The operator's side of a bench tester carries the controls, a hose outlet and two pull handles. 120 a year, indoors.

Positions are in mm from the panel's centre, left and up positive, seen by the operator.

- Width 482.6 (IEC 60297). The case behind is 440 × 330.
- Touch screen: cut-out 177 × 117, centre (0, 27).
- Hose collar: M50 thread at (155, -90).
- Emergency stop: 22.3 hole at (-56, -107).
- Handles: M5 at (±230, ±40); each may be pulled with 250 N.
- Cover lips behind: M4 nuts at (±200, ±147). Heads must not stand proud.
- Base flange behind: 4.5 holes at (±150, -149), reached only from inside; the panel is earthed there.

The handles sit outside the case, so the panel has to be stiff by itself. I take 4 mm 5052-H32 aluminium. A 250 N pull bends it between the cover screws, 294 mm apart. Even if only the 41 mm strip outboard of them carried this, it would see 125 × 107 / 95 = 141 MPa at the handle's screw holes, below the alloy's yield strength.

A flat plate needs no bending: the laser cuts outline and openings, then four holes are countersunk to 9 mm for flush M4 heads. That leaves 1.75 mm of straight hole under each head. The plate is powder coated.

The plate is 330 mm high to close the case, with 1.5 mm corner radii. The collar hole is 50.4 mm, to clear the thread. Two 4 mm holes take pressed M4 studs, which join the base flange from inside and carry the earth contact without a visible screw. They are pressed into the bare plate before it is coated, and their threads are masked, so that no powder breaks the earth path.

CAD program (build123d, mm):

```python
"""Front panel. The origin lies on its back face at bench level, 180 mm below the panel's centre; x points rearward, y to the operator's left, z up."""

from build123d import *

X = Vector(1, 0, 0)
Z = Vector(0, 0, 1)
BOTH = (-1, 1)
CLEAR, SINK = {3: 3.4, 4: 4.5, 5: 5.5, 6: 6.6}, {3: 6.8, 4: 9}  # clearance holes and countersinks


def four(x, y):
    return [(i * x, j * y) for i in BOTH for j in BOTH]


def at(point, axis=Z, x_dir=None):
    return Plane(point, x_dir=x_dir, z_dir=axis).location


PANEL_W, PANEL_T = 482.6, 4  # IEC 60297 width
HEIGHT = 330
FOOT_H = 15
MID = FOOT_H + HEIGHT / 2
HANDLE_Y = 230
HANDLE_PITCH = 80
SCREEN_Z = 207
SCREEN_CUT = (177, 117)
STOP_Y = -56
STOP_Z = 73
STOP_HOLE = 22.3
COLLAR_M = 50
FRONT_SCREWS = [(-PANEL_T, y, MID + z) for y, z in four(200, HEIGHT / 2 - 18)]
PANEL_STUDS = [(-PANEL_T, y, 31) for y in (-150, 150)]
HOSE_Y = 155
HOSE_Z = 90


def pierce(points, axis, d, reach=6):
    with Locations(*[at(p, axis) for p in points]):
        Cylinder(d / 2, 2 * reach, mode=Mode.SUBTRACT)


with BuildPart() as panel:
    with BuildSketch(Plane.YZ):
        with Locations((0, MID)):
            RectangleRounded(PANEL_W, HEIGHT, 1.5)
        with Locations((0, SCREEN_Z)):
            Rectangle(*SCREEN_CUT, mode=Mode.SUBTRACT)
    extrude(amount=-PANEL_T)
    pierce([(0, HOSE_Y, HOSE_Z)], X, COLLAR_M + 0.4)
    pierce([(0, STOP_Y, STOP_Z)], X, STOP_HOLE)
    pierce([(0, y, MID + z) for y, z in four(HANDLE_Y, HANDLE_PITCH / 2)], X, CLEAR[5])
    pierce(PANEL_STUDS, X, 4)
    with Locations(*[at(p, -X) for p in FRONT_SCREWS]):
        CounterSinkHole(CLEAR[4] / 2, SINK[4] / 2, PANEL_T, 90)

result = panel.part
```
